- Keeps a steel air piston from touching its steel cylinder.
- Cylinder bore: 45 mm, ground and hardened.
- Piston: 44.6 mm across. Its groove is 42 mm across at the bottom and 4.2 mm wide, with closed lands on both sides.
- Motion: 8 mm strokes at 16 mm/s, with PFPE grease. Side load is small, since the driven pin floats.
- Temperature: 20 to 180 °C. The band must not bind when hot.
- Air may pass it; a separate ring seals the piston.
- 1,500 a year, one per cylinder.

The band must slide on steel at 180 °C and go over a land wider than its groove. PTFE bears the heat and bends enough. It can't be injection moulded like common plastics, so the band is turned from tube and slit.

The bore of the band is 42 mm, so it rests on the groove's bottom. The outside is 44.85 mm. This leaves 0.15 mm of play in the cylinder and stands 0.125 mm proud of the piston on each side, so the band touches first. A width of 4 mm leaves 0.2 mm in the groove.

The 3 mm slit lets the band open for fitting and gives it room to grow. Up to 180 °C, PTFE grows about 130 millionths per kelvin more than steel: 136 mm of circumference × 160 K × 0.00013 = 2.8 mm. The ends just stay apart, which a hot test must confirm.

The part in build123d (millimetres):

```python
"""Guide band."""

from build123d import *

BORE_D = 45
BAND_PLAY, BAND_SLIT = 0.15, 3  # room to grow when hot
BAND_D, BAND_BORE_D, BAND_W = BORE_D - BAND_PLAY, 42, 4
d = BAND_D
bore_d = BAND_BORE_D
width = BAND_W
slit = BAND_SLIT

with BuildPart() as band:
    with BuildSketch():
        Circle(d / 2)
        Circle(bore_d / 2, mode=Mode.SUBTRACT)
        Rectangle(d, slit, align=(Align.MIN, Align.CENTER), mode=Mode.SUBTRACT)
    extrude(amount=width)

result = band.part
```
